This part closes a drone's controller box and carries the motor on top. Datum: the rotor's axis, and the arm's axis for heights; x points outward.

- Box rim: x from -80 to 40, y ±30.2, R6 corners, at z = 38, with a 1.5 mm foam gasket to be squeezed by a third.
- Rests in the box: z = 30 at (±20, ±24), where M4 screws come up to z = 37; and z = 38 at (-74.5, ±20), with M3 threads.
- Motor foot: flat at z = 42, with a 24 mm bore for centring and four M4 threads on an 18 mm radius at 45 degrees.
- A turning screw head, 9.5 mm across, reaches down to z = 42.
- Three motor leads pass at x = -28.5, y = -20, -14 and -8, in a rubber seal. The foot presses on its flange, 6.5 mm wide and 1.8 mm thick.
- Load: 160 N up, 6.5 N m.
- Rain; 12,000 a year.

The lid is part of the thrust path, so it is metal. With bosses, a pilot and a shaped slot, it suits die casting in A380.

The plate is 3 mm thick, from z = 39 to 42. That leaves 1 mm above the rim and squeezes the 1.5 mm gasket by a third. The squeeze doesn't depend on the fitter, because four bosses go down to z = 30 and seat on the box. They are tapped M4 and give the screws from below 7 mm of thread. Each boss is about 13 mm from a motor screw, so thrust hardly bends the plate.

A ring 1.5 mm high centres the motor in its bore. The middle is sunk to z = 41, which keeps the turning screw head 1 mm clear.

The leads' slot is 5 mm wide, with a recess 1.5 mm deep at the top. The seal's 1.8 mm flange stands proud, and the motor's foot squeezes it by a sixth.

The part in OpenSCAD (millimetres):

```openscad
// ESC lid.

$fn = 96;
eps = 0.01;

CAST_DRAFT = 2;
CLEAR_3 = 3.4;  // clearance holes
CLEAR_4 = 4.5;
POD_BOLTS = [for (x = [-20, 20], y = [-24, 24]) [x, y]];
CASE_X = [-80, 40];
CASE_HALF = 30.2;
CASE_TOP = 38;
CASE_CORNER = 6;
CASE_BOSS_TOP = 30;
LID_UNDER = 39;
LID_TOP = 42;
LID_SCREWS = [for (y = [-20, 20]) [-74.5, y]];
PHASE_X = -28.5;
PHASE_YS = [-20, -14, -8];
PHASE_SLOT = 5;
PHASE_DRAFT = 4;
PHASE_SEAL = 6.5;  // its flange: width
PHASE_SEAL_Z = LID_TOP - 1.5;
MOTOR_SCREW_R = 18;
MOTOR_SCREWS = [for (i = [0:3]) MOTOR_SCREW_R * [cos(45 + 90 * i), sin(45 + 90 * i)]];
BEARING_OD = 24;

module plate() {
    h = LID_TOP - LID_UNDER;
    hull()
        for (x = [CASE_X[0] + CASE_CORNER, CASE_X[1] - CASE_CORNER],
             y = [-1, 1] * (CASE_HALF - CASE_CORNER))
            translate([x, y, LID_UNDER])
                cylinder(h = h, r1 = CASE_CORNER, r2 = CASE_CORNER - h * tan(CAST_DRAFT));
}

// The way through the lid for the motor's leads: width at height z,
// cut from below z by under and out through the top.
module phase_slot(width, z, under = 0) {
    hull()
        for (y = [PHASE_YS[0], PHASE_YS[2]])
            translate([PHASE_X, y, z - under])
                cylinder(h = LID_TOP + eps - z + under,
                         r1 = width / 2 - under * tan(PHASE_DRAFT),
                         r2 = width / 2 + (LID_TOP + eps - z) * tan(PHASE_DRAFT));
}

module esc_lid_casting() {
    difference() {
        union() {
            plate();
            for (p = POD_BOLTS)
                translate([p[0], p[1], CASE_BOSS_TOP])
                    cylinder(h = LID_UNDER - CASE_BOSS_TOP + eps, r1 = 3.2, r2 = 3.5);
            for (p = LID_SCREWS)
                translate([p[0], p[1], CASE_TOP])
                    cylinder(h = LID_UNDER - CASE_TOP + eps, r1 = 2.8, r2 = 2.9);
            // pilot for the motor's base
            translate([0, 0, LID_TOP - eps])
                cylinder(h = 1.5 + eps, r1 = BEARING_OD / 2 - 0.05, r2 = BEARING_OD / 2 - 0.15);
        }
        translate([0, 0, LID_TOP + 1.5 - 2.5])
            cylinder(h = 2.5 + eps, r1 = 8.6, r2 = 9);
        phase_slot(PHASE_SLOT, LID_UNDER, under = eps);
        phase_slot(PHASE_SEAL, PHASE_SEAL_Z);
    }
}

module holes(points, r) {
    for (p = points)
        translate([p[0], p[1], CASE_BOSS_TOP - eps])
            cylinder(h = LID_TOP - CASE_BOSS_TOP + 2 * eps, r = r);
}

difference() {
    esc_lid_casting();
    holes(POD_BOLTS, 2);
    holes(MOTOR_SCREWS, CLEAR_4 / 2);
    holes(LID_SCREWS, CLEAR_3 / 2);
}
```
